Two people lift this robot by a handhold on each flank. This is the one on its left; it also houses two blue lights. We need 1,000 a year.

Measure outward from the robot's middle plane, up from the floor, and fore and aft from the handhold's centre line.
- Body shell: surface about 205 out. Holes at 18 fore and aft, 851 up, for 3.5 x 13 tapping screws from inside, whose seats face outward at 204.5. A wire comes through at 866 up, on the centre line.
- Two frame tabs reach through the shell to 224 out: 22 wide, centred 21 fore and aft, undersides at 838.
- Lights: a lens 40 x 22 on the upper slope, a light bar 5 thick below, and one lamp 24 x 20 between them.
- Room: 255 out, 915 up.

A hand lifts with up to 540 N, jerk included. Guests brush past it.

540 N must not hang on two tapping screws in plastic. So the fingers lift right under the frame's tabs, and the screws only keep the ear on.

Under each tab lies a row of five moulded cells, from 823 mm up to 0.2 mm below the tab. Fingers press on the row's floor, and its webs pass the force straight up. About 2.6 mm of web lies under a tab over 18 mm of reach, so even all 540 N, spread evenly under one tab, makes 12 MPa, low for ABS. But fingers from the side press from 205 to 238 mm, so their force centres near 221.5, only 2.5 mm inside the tabs' ends. Left to the tabs alone, it bears on their last 7.5 mm, with a peak of 28 MPa if both share it and 55 under one, where ABS yields at 40 or so. Fingers that reach in less far also tip the ear against its screws. So pull a moulded ear, on its shell and tabs, with 540 N at the opening's upper edge before anyone lifts the robot by it. A solid block there would sink and warp; cells keep the walls thin.

The shell of the ear is 3 mm thick and tapers outward to 241 mm. Openings in both ends would be only 20 mm deep, from the body shell at 205 to 225 mm. They would let in two fingers at most, not a hand, and that is no safe hold for 540 N. So the ends are closed and the outer wall is open instead, right under the cells, 110 mm long and 44 mm high. Four fingers reach in from the side, palm up, and have 36 mm of depth before they meet the body shell. The opening flares outward at 30 degrees, so that no sharp edge presses into them. For this the outer face is 130 mm long; one of 62 mm would be 48 mm shorter than the opening itself. On the outer wall the lamp would stand in the opening, so it is glued up inside the upper slope, between the screw bosses, where 28 mm are free for its 24. There its wire stays clear of the fingers, and its light reaches the lens beside it and, between the rows, the bar below. A gap of 18 mm between the rows leaves the way for the light, with a 9 mm hole under the lens and a notch toward the bar.

It is injection moulded and drawn away from the body, along cells and screw bosses.

Here it is, in CadQuery:

```python
"""Left ear, drawn as the right one and mirrored at the end.

x runs to the robot's right from its middle plane, so this ear lies at minus x; y runs forward, with the handhold's centre line at -20; z is the height above the floor.
"""

import math
import cadquery as cq

SIDES = (-1, 1)  # left, right
TAPPING_PILOT = 2.8
TAPPING_BOSS = 7.4


def ring(radius, count, start=0):
    return [(radius * math.cos(a), radius * math.sin(a)) for a in (math.radians(start + k * 360 / count) for k in range(count))]


HEAD_Z = 838
TORSO = [(330, 239, 239, 2.0), (405, 224, 226, 2.25), (480, 214, 220, 2.7), (555, 208, 217, 3.1), (630, 204, 216, 3.45),
         (705, 203, 216, 3.75), (780, 204, 217, 4.0), (855, 206, 219, 4.2), (930, 209, 222, 4.4)]
EAR_Y = -20
EAR = [(195, 65.8, 764, 911, 34), (218, 65.4, 765, 871, 25), (241, 65, 766, 831, 18)]
EAR_WALL = 3
EAR_MOUTH, EAR_FLARE = (114, 777, 825), 30  # the finger opening's length, bottom and top at the outer face; it narrows to 110 x 44 inside the wall
EAR_SEAT = 204.5
EAR_SCREWS = [(EAR_Y - 18, 851), (EAR_Y + 18, 851)]
LIFT_X = 224
LIFT_GAP = 0.2
EAR_GRIP_Z, EAR_WEB, EAR_CELLS, EAR_CELL_PITCH, EAR_CHANNEL = 823, 1.8, 5, 11, 18  # the cells under each tab, and the way for the light between them


def peg(d, start, end, draft=0):
    """A round boss or hole, d across at its start, narrowing by the draft."""
    foot = cq.Vector(*start)
    way = cq.Vector(*end) - foot
    if draft:
        solid = cq.Solid.makeCone(d / 2, d / 2 - way.Length * slope(draft), way.Length, foot, way)
    else:
        solid = cq.Solid.makeCylinder(d / 2, way.Length, foot, way)
    return cq.Workplane(obj=solid)


def pad(width, height, radius):
    """Rounded rectangle."""
    return cq.Sketch().rect(width, height).vertices().fillet(radius).reset()


def slope(degrees):
    return math.tan(math.radians(degrees))


def plan(z, radius, depth, fullness):
    """The body's outline at one height: a half circle in front, a fuller curve behind."""
    points = []
    for c, s in ring(1, 48, 180):
        reach = radius if s >= 0 else (abs(c / radius) ** fullness + abs(s / depth) ** fullness) ** (-1 / fullness)
        points.append(cq.Vector(reach * c, reach * s, z))
    return cq.Wire.assembleEdges([cq.Edge.makeSpline(points, periodic=True, parameters=list(range(49)))])


def torso(inset=0):
    """The body's skin as a solid, or that skin moved in by inset."""
    return cq.Workplane(obj=cq.Solid.makeLoft([plan(z, radius - inset, depth - inset, fullness) for z, radius, depth, fullness in TORSO]))


def ear_section(x, half, low, high, radius, inset):
    """Section across x, with sketch coordinates y, z."""
    section = (
        cq.Sketch()
        .rect(2 * half, high - low)
        .vertices("<Y").fillet(9 - inset).reset()
        .vertices(">Y").fillet(radius - inset).reset()
    )
    return section.moved(cq.Location(cq.Vector(EAR_Y, (low + high) / 2, x)))


def ear_body(inset):
    walls = [(0, 1, 2), (0, 1, 2), (1, 1, 0.26)]  # how far each row moves in along x, y and from above, for an even wall
    sections = [ear_section(x - inset * i, half - inset * j, low + inset, high - inset * k, r, inset) for (x, half, low, high, r), (i, j, k) in zip(EAR, walls)]
    return cq.Workplane("YZ").placeSketch(*sections).loft().faces(">X").edges().fillet(5 - inset)


EAR_BROW_Z = EAR[1][3] - 3 * (EAR[0][3] - EAR[1][3]) / (EAR[1][0] - EAR[0][0])


def ear_notches():
    """The finger opening through the outer wall, right under the cells, and the way for the light to the bar below, open to the rim."""
    (length, low, high), grow = EAR_MOUTH, 2 * slope(EAR_FLARE)
    mouth = (
        cq.Workplane("ZY", origin=(EAR[-1][0] + 1, EAR_Y, (low + high) / 2))
        .placeSketch(pad(high - low + grow, length + grow, 10))
        .extrude(6, taper=EAR_FLARE)
    )
    light = (
        cq.Workplane("XY", origin=(0, 0, 700))
        .polyline([(180, EAR_Y - 16), (228, EAR_Y - 13), (228, EAR_Y + 13), (180, EAR_Y + 16)])
        .close()
        .extrude(71)
    )
    return mouth.union(light)


def ear_bosses():
    """They take the screws; the lamp is glued inside the upper slope between them."""
    bosses = cq.Workplane()
    for y, z in EAR_SCREWS:
        boss = peg(TAPPING_BOSS - 0.2, (240, y, z), (EAR_SEAT, y, z), 0.5)
        pilot = peg(TAPPING_PILOT, (EAR_SEAT, y, z), (EAR_SEAT + 22, y, z), 0.5)
        bosses = bosses.union(boss.cut(pilot))
    return bosses.intersect(ear_body(EAR_WALL / 2))


def ear_grips():
    """A row of cells under each tab: the fingers lift on its floor, and its roof bears on the tab."""
    root, rim, lean = EAR[-1][0] - EAR_WALL, EAR[0][0], slope(0.5)
    top, width = HEAD_Z - LIFT_GAP + (root - LIFT_X) * lean, EAR_CELLS * EAR_CELL_PITCH + EAR_WEB
    height, middle, grow = top - EAR_GRIP_Z, (top + EAR_GRIP_Z) / 2, 2 * (root - rim) * lean
    grips = cq.Workplane()
    for y in [EAR_Y + side * (EAR_CHANNEL + width) / 2 for side in SIDES]:
        block = (
            cq.Workplane("ZY", origin=(root + 2, y, middle))
            .placeSketch(pad(height + 4 * lean, width, 1.5))
            .extrude(root - rim + 2, taper=0.5)
        )
        cells = (
            cq.Workplane("YZ", origin=(rim - 1, y, middle))
            .rarray(EAR_CELL_PITCH, 1, EAR_CELLS, 1)
            .placeSketch(pad(EAR_CELL_PITCH - EAR_WEB + grow, height - 2 * EAR_WEB + grow, 1))
            .extrude(root - rim + 4, taper=0.5)
        )
        grips = grips.union(block.cut(cells))
    return grips.intersect(ear_body(EAR_WALL / 2))


def make_right_ear():
    return (
        ear_body(0)
        .cut(ear_body(EAR_WALL))
        .union(ear_grips())
        .cut(torso(-0.3))
        .cut(ear_notches())
        .union(ear_bosses())
        .cut(peg(9, (212, EAR_Y, EAR_BROW_Z), (240, EAR_Y, EAR_BROW_Z)))  # under the lens
    )


piece = make_right_ear()

result = piece.mirror("YZ")
```
